- Four of these corner posts hold up the battery rack and roof plate of a mobile charger. Make 400 a year, all alike if possible.
- Datum: the post's axis at the deck. The roof plate's underside is 699 mm up.
- On two of the posts, battery packs fasten to one outer face, 20 mm from the axis, with M6 blind rivet nuts (9 mm holes) at heights 59, 119, 231, 291, 403, 463, 575 and 635.
- A control plate fastens to the face at right angles, also 20 mm from the axis, with the same nuts at 175 and 545. The nuts suit walls of 3 to 5.5 mm.
- Packs, with their screw heads, slide past 23 mm inboard of the axis.
- Left, right, front and rear posts need these faces on different sides.
- Load: 2 kN down; in a hard stop 0.5 kN sideways at 340 mm height.
- Dry indoor space, permanently joined to steel at both ends.

Both fixing faces lie 20 mm from the axis, so a 40 mm square tube meets them directly and leaves 3 mm to the sliding packs.

A 4 mm wall suits the rivet nuts. It is also ample in strength: 0.5 kN x 340 mm = 170 N m on a section modulus of about 4,600 mm³ at the holes gives under 40 MPa. Plain S235 does, and it welds well to the deck and roof plate.

The tube is sawn to 699 mm and drilled in a jig. Every 9 mm hole goes right through both walls: eight one way for the packs, two the other way for the control plate. Opposite faces are then the same, so one post serves all four corners and cannot be welded in as the wrong hand.

The part in build123d (millimetres):

```python
"""Upright. The same at all four corners: drilled right through, for the rivet nuts of the packs' ears and the bulkheads."""

import math
from build123d import *

SKIN_LOW = 425
SKIN_TOP = 1132
PANEL_T = 2
TUBE = 40
TUBE_WALL = 4
TUBE_R = 6
LID_T = 6
LID_TOP = SKIN_TOP - PANEL_T
BULKHEAD_SCREW_Z = (600, 970)
RIVET_HOLE = 9
PACK_LEVELS = [SKIN_LOW + TUBE_WALL + 172 * k for k in range(4)]
EAR_Z = (55, 115)
DOWN = (Align.CENTER, Align.CENTER, Align.MAX)


def outline(points, plane=Plane.XY):
    """A face through corners (u, v), or (u, v, radius)."""
    if sum(a[0] * b[1] - a[1] * b[0] for a, b in zip(points, [*points[1:], points[0]])) < 0:
        points = points[::-1]
    face = Face(Wire.make_polygon([(p[0], p[1], 0) for p in points]))
    for radius in sorted({p[2] for p in points if len(p) > 2}):
        corners = [p[:2] for p in points if p[2:] == (radius,)]
        face = face.fillet_2d(radius, [v for v in face.vertices() if any(math.dist((v.X, v.Y), c) < 1e-6 for c in corners)])
    return plane * face


def both_sides(half):
    """An outline from its right half."""
    return [*half, *((-p[0], *p[1:]) for p in half[::-1])]


def oblong(w, h, radius, plane=Plane.XY):
    return outline(both_sides([(w / 2, -h / 2, radius), (w / 2, h / 2, radius)]), plane)


def holes(points, d, depth, plane):
    """Holes that go from the plane into the piece."""
    with Locations(*(Location(plane) * Pos(*p) for p in points)):
        Cylinder(d / 2, depth, align=DOWN, mode=Mode.SUBTRACT)


UPRIGHT_L = LID_TOP - LID_T - SKIN_LOW


def tube_section(plane):
    return oblong(TUBE, TUBE, TUBE_R, plane) - oblong(TUBE - 2 * TUBE_WALL, TUBE - 2 * TUBE_WALL, TUBE_R - TUBE_WALL, plane)


with BuildPart() as post:
    extrude(tube_section(Plane.XY), UPRIGHT_L)
    holes([(0, z + ear - SKIN_LOW) for z in PACK_LEVELS for ear in EAR_Z], RIVET_HOLE, TUBE, Plane.YZ.offset(TUBE / 2))
    holes([(0, z - SKIN_LOW) for z in BULKHEAD_SCREW_Z], RIVET_HOLE, TUBE, Plane.XZ.offset(TUBE / 2))

result = post.part
```
